A heavy zoom lens on a flying camera must not hang from its mount alone, so this part carries the lens's foot on two support rods. The rods are 15 mm across at 60 mm centres; the foot is flat, 16 mm wide, centred between them and 24.5 mm above their axes, with an M5 thread facing down and a shim of about 1 mm beneath it. Up to 8 kg of a full payload may rest here at 1.46 g, or 115 N, and the support must slide along the rods to suit other lenses, then lock. Behind it, a deck lies under the rods: its top is 10.5 mm below their axes, and its front edge is 37 mm behind the middle of the foot.

A bridge between two rods is a flat shape, so it is laser-cut from 9.53 mm 6061 plate. The rod bores are then reamed to 15.03 mm in a jig, because a cut edge is too rough to slide well.

Bosses of 12 mm radius surround the rods. Between them runs a web 7.5 mm high, with a pedestal rising to a 16 mm wide top, the width of the lens's foot. The top stops 1 mm short of the foot for the shim, so that tightening the screw doesn't bend the lens.

The web's underside is arched above the rods' axes, leaving room for the M5 screw's head. The web is lightly loaded: 57 N × 16 mm over 89 mm³ is 10 MPa beside the pedestal.

An M4 set screw through the outer side of each boss locks the support on its rod, within reach from either side.

Each boss has a flat underneath, 9.5 mm below the rod's axis, so that the support can slide back over the deck. Fully round bosses would reach 12 mm below the axes, 1.5 mm too low, and meet the deck's edge after 32 mm. The flat clears the deck by 1 mm and leaves 2 mm of wall under the rod. Over the deck there is only 15 mm under the web, too little to put the M5 screw in from below, so a lens with its foot there is screwed to the support first, and the two slide onto the rods together.

The model, in build123d:

```python
"""Lens support: x across the rods, y up, z forward along them from the plate's rear face. The origin is midway between the rods, 55.5 above their axes."""

from typing import NamedTuple
from build123d import *

X, Y, Z = Vector(1, 0, 0), Vector(0, 1, 0), Vector(0, 0, 1)
SIDES = (1, -1)
PITCH = {2.5: 0.45, 3: 0.5, 4: 0.7, 5: 0.8, 6: 1, 8: 1.25, 12: 1.5}
CLEARANCE = {2.5: 2.9, 3: 3.4, 4: 4.5, 5: 5.5, 6: 6.6}
COUNTERBORE = {3: 6.2, 4: 7.5, 5: 9.2}
DRILL_POINT = 0.3  # length of a 118 degree point, in diameters
PLATE = 9.53
ROD_D = 15
ROD_Y = 30
ROD_Z = -55.5
LENS_FOOT = -31
SUPPORT_BOSS = 12
SUPPORT_ARCH = -51
SUPPORT_FLAT = ROD_Z - 9.5  # under each boss, 1 clear of the deck
SUPPORT_TOP = LENS_FOOT - 1


class Drilling(NamedTuple):
    """A drilled hole: its mouth, its way in, and what follows the drill."""

    at: Vector
    along: Vector
    d: float
    depth: float
    tap: float = 0
    tap_depth: float = 0
    sink: float = 0
    bore: float = 0
    bore_depth: float = 0
    reamed: bool = False


def plain(at, along, d, depth, bore=0, bore_depth=0):
    return Drilling(Vector(at), Vector(along), d, depth, bore=bore, bore_depth=bore_depth)


def clear(at, along, size, depth, head=0):
    """Clearance for a screw; head: the depth of its counterbore."""
    return plain(at, along, CLEARANCE[size], depth, COUNTERBORE[size] if head else 0, head)


def tapped(at, along, size, depth, through=False):
    pitch = PITCH[size]
    return Drilling(Vector(at), Vector(along), size - pitch, depth + (0 if through else 3 * pitch), size, depth)


def reamed(at, along, d, depth):
    return Drilling(Vector(at), Vector(along), d, depth, reamed=True)


def section(points, plane=Plane.XZ):
    """A closed outline; a third number chamfers that corner."""
    with BuildSketch(plane) as sketch:
        Polygon(*chamfered(points), align=None)
    return sketch.sketch


def chamfered(points):
    corners = []
    for before, point, after in zip([points[-1], *points], points, [*points[1:], points[0]]):
        here = Vector(point[:2])
        ends = [here + (Vector(other[:2]) - here).normalized() * point[2] for other in (before, after)] if point[2:] else [here]
        corners += [(end.X, end.Y) for end in ends]
    return corners


def drill(holes):
    for hole in holes:
        r = hole.d / 2
        wall = [(r, hole.depth), (0, hole.depth + DRILL_POINT * hole.d), (0, 0)]
        if hole.tap:
            wall = [(hole.tap / 2, 0), (hole.tap / 2, hole.tap_depth), *[(r, hole.tap_depth)] * (hole.tap_depth < hole.depth), *wall]
        elif hole.sink:
            wall = [(hole.sink / 2, 0), (r, hole.sink / 2 - r), *wall]
        elif hole.bore:
            wall = [(hole.bore / 2, 0), (hole.bore / 2, hole.bore_depth), (r, hole.bore_depth), *wall]
        else:
            wall = [(r, 0), *wall]
        frame = Plane(hole.at, z_dir=hole.along)
        revolve(section(wall, Plane(hole.at, frame.x_dir, -frame.y_dir)), Axis(hole.at, hole.along), mode=Mode.SUBTRACT)


def near(vertices, *points):
    return [min(vertices, key=lambda v: (Vector(v) - Vector(p)).length) for p in points]


SUPPORT_SET_HOLES = [tapped((s * (ROD_Y + SUPPORT_BOSS), ROD_Z, PLATE / 2), X * -s, 4, SUPPORT_BOSS - ROD_D / 2 + 0.4, through=True) for s in SIDES]
SUPPORT_HOLES = [
    *[reamed((s * ROD_Y, ROD_Z, PLATE), -Z, ROD_D + 0.03, PLATE) for s in SIDES], *SUPPORT_SET_HOLES,
    clear((0, SUPPORT_ARCH, PLATE / 2), Y, 5, SUPPORT_TOP - SUPPORT_ARCH),
]

top = ROD_Z + SUPPORT_BOSS
with BuildPart() as support:
    with BuildSketch() as outline:
        Polygon((-ROD_Y, SUPPORT_ARCH), (ROD_Y, SUPPORT_ARCH), (ROD_Y, top), (14, top), (8, SUPPORT_TOP), (-8, SUPPORT_TOP), (-14, top), (-ROD_Y, top), align=None)
        with Locations(*[(s * ROD_Y, ROD_Z) for s in SIDES]):
            Circle(SUPPORT_BOSS)
        fillet(near(outline.vertices(), *[(s * x, z) for s in SIDES for x, z in ((14, top), (ROD_Y - SUPPORT_BOSS, SUPPORT_ARCH))]), 4)
        with Locations((0, SUPPORT_FLAT)):
            Rectangle(2 * (ROD_Y + SUPPORT_BOSS), SUPPORT_BOSS, align=(Align.CENTER, Align.MAX), mode=Mode.SUBTRACT)
    extrude(amount=PLATE)
    drill(SUPPORT_HOLES)

result = support.part
```
